This wall closes the front of the lift well in an inspection robot and carries its laser scanner. 200 a year, welded into a steel frame.

Datum: centre line, floor top, and the wall's rear face.

- Two well walls butt against the rear face, their inner faces 108 mm from the centre. They are 279.5 mm high.
- The lift motor goes in from the front. Its 60 mm square flange end passes through this wall, axis 47.5 mm up.
- A 30 mm cable grommet sits 119.5 mm up.
- The scanner stands 279.5 mm up, its centre 84 mm ahead, on four M4 at 44 × 44 mm. A 16 mm connector points down from its middle.
- The scanner's hood takes two M4, 24 mm ahead and 60 mm to each side.

Someone may lean on the hood: 100 N down, 130 mm ahead. The wall also stiffens the floor out to 140 mm each side.

Wall and scanner shelf can be one sheet with one bend, which saves a bracket and its welds. The shelf is 136 mm wide and reaches 136 mm forward.

The hand sets the thickness. It bends the shelf's root by 100 × 0.13 = 13 N m. At 2 mm the section modulus is 136 × 2² / 6 = 91 mm³ and the stress 143 MPa. At 1.2 mm it would be about 400 MPa, well past the 235 MPa yield of mild steel.

The motor window is 72 mm wide and open down to the floor. It leaves 6 mm beside and above the motor's flange.

Beside the well the wall is 116 mm wide each way, a step past the well walls for a fillet weld. At its foot, wings 40 mm high spread to 140 mm and stiffen the floor. A 24 mm hole clears the scanner's connector.

The blank is laser-cut with all its holes, bent, welded in and powder-coated with the frame.

CAD program (build123d, mm):

```python
"""Front bulkhead.

x runs to the rear and z up. The origin is on the centre line, 24 behind the wall's rear face and 130.5 below the floor top.
"""

import math
from build123d import *

SCANNER_X = -108
SCANNER_SCREWS = [(SCANNER_X + dx, dy) for dx in (-22, 22) for dy in (-22, 22)]
SCANNER_HOOD_SCREWS = [(-48, -60), (-48, 60)]
FLOOR_Z = 128
FLOOR_T = 2.5
FLOOR_TOP = FLOOR_Z + FLOOR_T
WALL_Y = 108
WALL_TOP = 410
FRONT_WALL_X = -24
SHELF_X, SHELF_Y, SHELF_T = -160, 68, 2
MOTOR_WINDOW = 72
SPAR_H = 40
WING_Y = 140
GROMMET_D = 30
LIFT_GROMMET_Z = 250
SCREW_Z = 178
CLEAR = {3: 3.4, 4: 4.5, 5: 5.5, 6: 6.6, 8: 9}
CUT = Mode.SUBTRACT


def level(z, x=0, y=0):
    return Plane((x, y, z), (1, 0, 0), (0, 0, 1))


def end_view(x=0):
    """Sketches on it are (y, z); it looks to the rear."""
    return Plane.YZ.offset(x)


def corner_arcs(corners, inset=0):
    """Start, middle and end of each rounded corner of an anticlockwise polygon, with its radius and turn."""
    points, arcs = [Vector(c[0], c[1]) for c in corners], []
    for k, point in enumerate(points):
        come, go = (point - points[k - 1]).normalized(), (points[(k + 1) % len(points)] - point).normalized()
        turn = math.atan2(come.cross(go).Z, come.dot(go))
        inward = Vector(-come.Y - go.Y, come.X + go.X).normalized()
        point += inward * inset / math.cos(turn / 2)
        r = corners[k][2] if len(corners[k]) > 2 else 0
        r = max(r - inset * math.copysign(1, turn), 0.5) if r else 0
        reach, bulge = r * abs(math.tan(turn / 2)), math.copysign(r / math.cos(turn / 2) - r, turn)
        arcs.append((point - come * reach, point + inward * bulge, point + go * reach, r, turn))
    return arcs


def outline(corners, inset=0):
    arcs, edges = corner_arcs(corners, inset), []
    for k, (start, middle, end, r, _) in enumerate(arcs):
        if (start - arcs[k - 1][2]).length > 1e-6:
            edges.append(Edge.make_line(arcs[k - 1][2], start))
        if r:
            edges.append(Edge.make_three_point_arc(start, middle, end))
    return Face(Wire(edges))


def pad(plane, shape, amount, mode=Mode.ADD):
    """Extrudes a face, or a list of corners, from the plane."""
    extrude(plane * (outline(shape) if isinstance(shape, list) else shape), amount=amount, dir=plane.z_dir, mode=mode)


def spun(profile):
    """The solid of a profile of (radius, z) corners about z."""
    return Solid.revolve(Plane.XZ * outline(profile), 360, Axis.Z)


def holes(plane, points, d, depth, sink=0, point=False):
    """Holes down from the plane; sink is a 90 degree countersink's diameter, point leaves the drill's cone."""
    mouth = [(d / 2, (d - sink) / 2), (sink / 2, 0)] if sink else [(d / 2, 0)]
    drill = spun([(0, -depth - 0.3 * d * point), (d / 2, -depth), *mouth, (0, 0)])
    add([plane * Pos(*p) * drill for p in points], mode=CUT)


def flange(root, out, fold, width, height, t):
    """A right-angled flange with an inside radius of t. root: the middle of the sheet's edge, on its outer face."""
    plane = Plane(root, out, Vector(out).cross(Vector(fold))).offset(-width / 2)
    pad(plane, [(0, 0), (2 * t, 0, 2 * t), (2 * t, height), (t, height), (t, t, t), (0, t)], width)


t, half, edge = SHELF_T, MOTOR_WINDOW / 2, WALL_Y + 8
right = [(half, SCREW_Z + half, 6), (half, FLOOR_TOP), (WING_Y, FLOOR_TOP), (WING_Y, FLOOR_TOP + SPAR_H, 8), (edge, FLOOR_TOP + 3 * SPAR_H, 20), (edge, WALL_TOP - 2 * t, 3)]
with BuildPart() as wall:
    pad(end_view(FRONT_WALL_X - t), right + [(-c[0], *c[1:]) for c in reversed(right)], t)
    flange((FRONT_WALL_X, 0, WALL_TOP - 2 * t), (0, 0, 1), (-1, 0, 0), 2 * SHELF_Y, FRONT_WALL_X - SHELF_X, t)
    holes(level(WALL_TOP), SCANNER_SCREWS + SCANNER_HOOD_SCREWS, CLEAR[4], t)
    holes(level(WALL_TOP), [(SCANNER_X, 0)], 24, t)
    holes(end_view(FRONT_WALL_X), [(0, LIFT_GROMMET_Z)], GROMMET_D, t)

result = wall.part
```
